Each end of a robot's upper arm tube needs a fitting that plugs into a joint housing; that makes 40 a year. Measured from the housing's mouth, its socket is 98 mm in diameter and 13 mm deep, with a 4 mm dowel standing in at depth 8 and eight M4 x 12 countersunk screws entering radially through its 5 mm wall at depth 5.6. The screws are evenly spaced, and the dowel lies midway between two of them. A rubber band covers those screws and stands out to 115 mm diameter. On the other side the tube, 86 mm outside and 81 mm inside for a length of 26 mm, begins 15 mm from the mouth and is bonded on. It has a 4 mm pin hole 12.5 mm from its end, in line with the dowel. The seam sees about 180 N m, as bending or as torsion, when a brake catches, must fix the angle about the tube's axis, and lets the arm's wires through.

Two coaxial plugs with a collar between them make a turned part. I take 6061-T6, which is light and holds threads.

The spigot is 97.9 mm across and 12 mm long. It stops on its collar 1 mm short of the socket's floor, so length is set at one face only. A notch slides over the dowel and clocks the joint while the screws are started.

A 74 mm bore passes the wires and leaves 12 mm of wall, of which the M4 screws engage 7. In pure torsion each screw would carry 180/(8 × 0.049) = 459 N. In bending the worst one takes up to twice that, 918 N, which shears an M4 thread's 8.78 mm² by 105 MPa; a steel screw bears it.

The collar is 115 mm across, flush with the band, and tapers to the tube's 86 mm. Beyond it a 25 mm lap enters the tube with 0.05 mm a side for glue. Even 180 N m of torsion shears that by only 0.7 MPa, and as much bending by 1.4 MPa at most. A cross hole takes a 4 mm pin that holds the angle while the glue sets.

The model, in CadQuery:

```python
"""Upper tube end."""

import cadquery as cq

SNUG = 0.015
RUN = 0.05
LEAD = 0.5
port_r, band_t = 54, 3.5
socket_r, socket, dowel_at, seam_d, seam_at, seam_first, screws = 49, 13, 8, 4, 5.6, 22.5, 8
recess_r = 42.5
SEAM_DOWEL = (4, 8)  # under each band
UPPER_TUBE_R = 43
TUBE_WALL = 3
TUBE_LAP = 25
FLARE = 15
TUBE_PIN = (4, 6)  # clocks each end in its tube

tube_r = UPPER_TUBE_R
long = FLARE
bore = min(recess_r, tube_r - 6)
tube_seat = tube_r - TUBE_WALL + 0.5
lap = tube_seat - RUN
collar = port_r + band_t
spigot_r = socket_r - RUN
spigot_end = 1 - socket

part = (
    cq.Workplane("XZ")
    .polyline([
        (bore, spigot_end + 1),
        (bore + 1, spigot_end),
        (spigot_r - LEAD, spigot_end),
        (spigot_r, spigot_end + LEAD),
        (spigot_r, 0),
        (collar, 0),
        (collar, 3),
        (tube_r + 3, long - 5),
        (tube_r, long),
        (lap, long),
        (lap, long + TUBE_LAP - LEAD),
        (lap - LEAD, long + TUBE_LAP),
        (bore + 1, long + TUBE_LAP),
        (bore, long + TUBE_LAP - 1),
    ])
    .close()
    .revolve(360, (0, 0), (0, 1))
)

# Dowel notch: its half width and its floor
half = SEAM_DOWEL[0] / 2 + SNUG
floor = -dowel_at + SEAM_DOWEL[0] / 2 + 0.5
notch = (
    cq.Workplane("XZ", origin=(0, socket_r, 0))
    .polyline([
        (half + LEAD, spigot_end),
        (half, spigot_end + LEAD),
        (half, floor),
        (-half, floor),
        (-half, spigot_end + LEAD),
        (-half - LEAD, spigot_end),
    ])
    .close()
    .extrude(socket_r)
)
part = part.cut(notch)

# Seam screw holes
screw_hole = (
    cq.Workplane("YZ", origin=(bore - 0.5, 0, -seam_at))
    .circle(seam_d / 2)
    .extrude(socket_r - bore + 0.5)
)
for k in range(screws):
    part = part.cut(screw_hole.rotate((0, 0, 0), (0, 0, 1), seam_first + 360 * k / screws))

# Tube pin hole
pin_hole = (
    cq.Workplane("XZ", origin=(0, tube_seat, long + TUBE_LAP / 2))
    .circle(TUBE_PIN[0] / 2)
    .extrude(tube_seat - bore + 0.5)
)
result = part.cut(pin_hole)
```
